At each end, a pool cleaning robot stands on a small roller in a swivelling fork, and rolling contact with the floor also steers that fork. The roller turns on a 6 mm acetal pin, 20 mm above the floor, between cheeks that are 15 mm apart at the pin and 14.6 mm at the roller's top, under a plate 22.6 mm above the pin's axis. Expect about 120 rpm under water with sand about, and 35 N when the robot is put down on one end with some water still inside; the yearly number is 100,000.

The pin's height sets the radius at 20 mm, which leaves 2.6 mm under the fork's plate. PP suits the job: it stands pool water and runs on acetal without grease. It is injection moulded, with two slides for the waist in the tread.

The hub is 14.4 mm long, so it keeps 0.3 mm to each cheek, while the tread is 14 mm wide because the fork narrows upward. The bore is 6.3 mm in the middle and 6.5 mm at the ends, as the two mould halves meet in its middle; the clearance also lets sand pass. Until the bore wears in, the straight pin bears only near its middle; on 3 mm of length the bearing pressure is 35 / (6 × 3) = 1.9 MPa, which is still low for PP.

Between hub and tread there is only a 2.6 mm web, which keeps the walls between 2.2 and 3.4 mm. The tread has two rims, 3.5 mm wide, either side of a waist 1.2 mm deep, with rounded edges.

The part in CadQuery (millimetres):

```python
"""Roller."""

import cadquery as cq

ROLLER_R = 20
ROLLER_W = 14
ROLLER_WAIST = (7, 1.2)  # width and depth, between its two rims
ROLLER_PIN_D = 6


def make_roller():
    r, w, bore, (waist, deep) = ROLLER_R, ROLLER_W / 2, ROLLER_PIN_D / 2 + 0.15, ROLLER_WAIST
    half = [(r - deep, waist / 2 - 0.3), (r, waist / 2), (r - 0.05, w), (r - 3.1, w), (r - 3.6, 1.3), (bore + 2.6, 1.3), (bore + 2.3, w + 0.2), (bore + 0.1, w + 0.2)]
    return (
        cq.Workplane("XZ")
        .polyline([*half, (bore, 0), *((x, -z) for x, z in half[::-1])])
        .close()
        .revolve(360, (0, 0, 0), (0, 1, 0))
        .edges("%CIRCLE")
        .filter(lambda e: e.radius() > r - 0.5)
        .fillet(1.1)
    )


result = make_roller()
```
